- Links a paraglider's riser to the end of a trike's top bar, and swings freely about the bar as the wing moves fore and aft.
- Datum: the bar's end, measured outward. The bar is an 8 mm tube. A 14 mm tee glued on it stops 12 mm short of that end.
- A pin fixed in the bar shows a collar, 8 mm across and 1 mm long, then a 5 mm journal up to 4.4 mm. An M3 button screw with a 6.9 mm flange closes it; its head ends at 6.1 mm.
- The riser is a soft loop of 3 mm cord, centred at 11 mm. It pulls up with 84 N at 3 g.
- A brake line passes 12 mm behind the riser's centre, through a steel eyelet with a 5 mm shank, 4 mm long.
- It must come off with one hex key.
- 24 a year; no moulds.

The riser pulls 11 mm beyond the bar's end, which would tilt the eye hard on the 5 mm journal if that carried everything. So the eye also reaches 11.5 mm back over the tube in an 8.4 mm bore, 0.5 mm short of the tee. Both fits have 0.2 mm of play all round, so the eye bears on the journal near its outer end, at 4 mm, and on the tube at the sleeve's inner end. The journal takes 84 N × 22.5 / 15.5 = 122 N, the tube 38 N. At the collar, 122 N × 3 mm = 0.37 N m on a 5 mm journal with a 3 mm threaded hole gives 34 MPa, little for a pin of 6061-T6 aluminium. The eye's body bends most at 4 mm: 84 N × 7 mm = 0.59 N m on 13 mm with a 7.5 mm bore gives 3 MPa, little for PA12.

Inside, a 3 mm shoulder sits between the pin's collar and the screw's flange with 0.2 mm of play on each side, so the screw can be tight while the eye swings. A 7.5 mm passage from the outer end lets screw and key in.

The cord runs through an 8 mm hole in a 19 mm long cross sleeve. Its outer rims are rounded; the hole's own edges still want smoothing by hand. The screw's head stops about 1 mm short of that hole. A 4 mm thick ear carries the eyelet. Powder printing makes the crossing bores in one piece without a mould.

The model, in CadQuery:

```python
"""Hang eye. Turns on the end of the top bar; the riser's loop goes through its cross sleeve, and the brake line through its ear."""

import cadquery as cq

SLEEVE_D, SLEEVE_BORE = 14, 8.4
SOCKET_D = 13
BAR_HALF = 264
EYE_X, EYE_L, EYE_HOLE, EYE_SLEEVE, EYE_SHOULDER, EYE_PLAY = 275, 19, 8, 11.5, 3, 0.2
PIN_COLLAR = 1
PIN_JOURNAL_D = 5
EYE_SCREW_FLANGE = 6.9
EAR_REACH, EAR_D, EAR_T, FAIRLEAD = 12, 11, 4, (5, 3, 7, 1)  # the eyelet's shank, bore, flange and its thickness


def boss(d, x0, x1):
    """A round boss, or when cut a hole, along X from one point to another."""
    return cq.Workplane("YZ", origin=(x0, 0, 0)).circle(d / 2).extrude(x1 - x0)


def boss_z(d, z0, z1, at=(0, 0)):
    return cq.Workplane("XY", origin=(*at, z0)).circle(d / 2).extrude(z1 - z0)


eye, shoulder = EYE_X - BAR_HALF, PIN_COLLAR + EYE_PLAY
sleeve = boss_z(SLEEVE_D, -EYE_L / 2, EYE_L / 2, (eye, 0)).faces("<Z or >Z").edges().fillet(1)
ear = (
    cq.Workplane("XY")
    .center(eye, -EAR_REACH / 2)
    .slot2D(EAR_REACH + EAR_D, EAR_D, 90)
    .extrude(EAR_T / 2, both=True)
)

result = (
    boss(SOCKET_D, -EYE_SLEEVE, eye)
    .union(sleeve)
    .union(ear)
    .cut(boss_z(FAIRLEAD[0] + 0.2, -EAR_T, EAR_T, (eye, -EAR_REACH)))
    .cut(boss_z(EYE_HOLE, -EYE_L / 2, EYE_L / 2, (eye, 0)))
    .cut(boss(SLEEVE_BORE, -EYE_SLEEVE, shoulder))
    .cut(boss(PIN_JOURNAL_D + 2 * EYE_PLAY, 0, eye))
    .cut(boss(EYE_SCREW_FLANGE + 0.6, shoulder + EYE_SHOULDER, eye + SLEEVE_D))  # way in for the screw
)
```
